This shaft raises and lowers a microscope's objectives by a rack. Sizes in mm along its axis from the rack's middle, positive to the right.
- Rack: module 0.5, 20°, 10 wide, its pitch line 5 from the axis.
- Fixed brass sleeve: 11 bore from -59.5 to 26, closed at the right except for a 6 hole. The shaft must go in from the left.
- Output gear wheel: 10 bore, 5 wide, outside the sleeve from -59.6 leftward. It drives the shaft.
- A tube of 5.95 diameter runs through the shaft and turns separately. It carries the gears that drive the wheel, so it must be centred on the wheel.
- Load: 15 N on the rack, and 157 N when someone forces the focus against its stop.
- Travel is 10.6, with no visible wobble.
- Indoors, greased; 1,000 a year.

With the pitch line 5 mm out, module 0.5 gives 20 teeth. Forced, they see 157/(10 x 0.5 x 0.32), about 100 MPa, so shaft and teeth are one piece of C45, turned from drawn tube and hobbed.

The toothed part must pass through the sleeve's 11 mm bore. I trim its tips to 10.95 mm, the size of the journals. These run on 45 mm of sleeve at the left and 10.5 mm at the right. The teeth are 11 mm wide, to cover the rack.

Beside the teeth the shaft is 8.6 mm for 9 mm each way. That is below their 8.75 mm root, so the hob runs out freely. With a 6.5 mm bore this waist sees only 9 MPa in torsion from 157 x 5 = 785 N mm.

The left end is 10.03 mm, a press fit for the wheel. Inside it, 12 mm of bore is reamed to 6.02 mm and bears the tube. Seat and bearing are cut in one chucking, which keeps gears and wheel concentric. The surface is blackened.

The model, in FreeCAD:

```python
"""Pinion shaft. z runs along its axis to the right; the rack's middle is at z = -20."""

from math import acos, cos, pi, radians, sin, tan

import FreeCAD as App
import Part
from FreeCAD import Vector

RUN = 0.05
PRESS = 0.03
CARRIAGE_X = -25
SHAFT_D = 11
SHAFT_BORE = 6.5
FOCUS_M, FOCUS_TEETH, RACK_W = 0.5, 20, 10
GEAR_X = -80
BACKLASH = 0.03
OUTPUT_W = 5
FLOAT = 0.1
GEAR_PLATE_Z = 4.8
OUTPUT_Z = GEAR_PLATE_Z - 2 * FLOAT - OUTPUT_W
SHAFT_ENDS = (GEAR_X - OUTPUT_Z - OUTPUT_W, 5)
TUBE_BEARING = (6.02, SHAFT_ENDS[0], SHAFT_ENDS[0] + 12)  # the pinion shaft bears the greased coarse tube, and so centres the gears on its wheel


def rounds(*steps):
    """Cylinders (d, z0, z1) on the z axis."""
    return [Part.makeCylinder(d / 2, z1 - z0, Vector(0, 0, z0)) for d, z0, z1 in steps]


def teeth(module, count, z0, z1, shift=0):
    """A 20 degree involute gear with a tooth on +x."""
    pitch, angle = module * count / 2, radians(20)
    base, root, tip = pitch * cos(angle), pitch + module * (shift - 1.25), pitch + module * (shift + 1)
    start = max(base, root)
    half = (pi * module / 2 + 2 * shift * module * tan(angle) - BACKLASH) / (2 * pitch) + tan(angle) - angle

    def flank(k, side, r):
        roll = acos(min(base / r, 1))
        a = 2 * pi * k / count + side * (half - tan(roll) + roll)
        return Vector(r * cos(a), r * sin(a), z0)

    edges = []
    for k in range(count):
        for side in (-1, 1):
            edges.append(Part.Arc(*[flank(k, side, r) for r in (start, (start + tip) / 2, tip)]).toShape())
            if root < base:
                edges.append(Part.makeLine(flank(k, side, root), flank(k, side, base)))
        edges += [Part.makeLine(flank(k, -1, tip), flank(k, 1, tip)), Part.makeLine(flank(k, 1, root), flank(k + 1, -1, root))]
    outline = Part.Wire(Part.sortEdges(edges)[0])
    return Part.Face(outline).extrude(Vector(0, 0, z1 - z0))


end, z0, z1 = GEAR_X - OUTPUT_Z, CARRIAGE_X - 0.5, CARRIAGE_X + RACK_W + 0.5
shaft = teeth(FOCUS_M, FOCUS_TEETH, z0, z1)
shaft = shaft.common(rounds((SHAFT_D - RUN, z0, z1))[0])
shaft = shaft.multiFuse(
    rounds((10 + PRESS, SHAFT_ENDS[0], end), (SHAFT_D - RUN, end, z0 - 9), (8.6, z0 - 9, z1 + 9), (SHAFT_D - RUN, z1 + 9, SHAFT_ENDS[1]))
).removeSplitter()
shaft = shaft.makeChamfer(0.3, [e for e in shaft.Edges if abs(e.CenterOfMass.z - SHAFT_ENDS[0]) < 0.01])
for bore in rounds(TUBE_BEARING, (SHAFT_BORE, TUBE_BEARING[2], SHAFT_ENDS[1])):
    shaft = shaft.cut(bore)

result = shaft.removeSplitter()
Part.show(result)
```
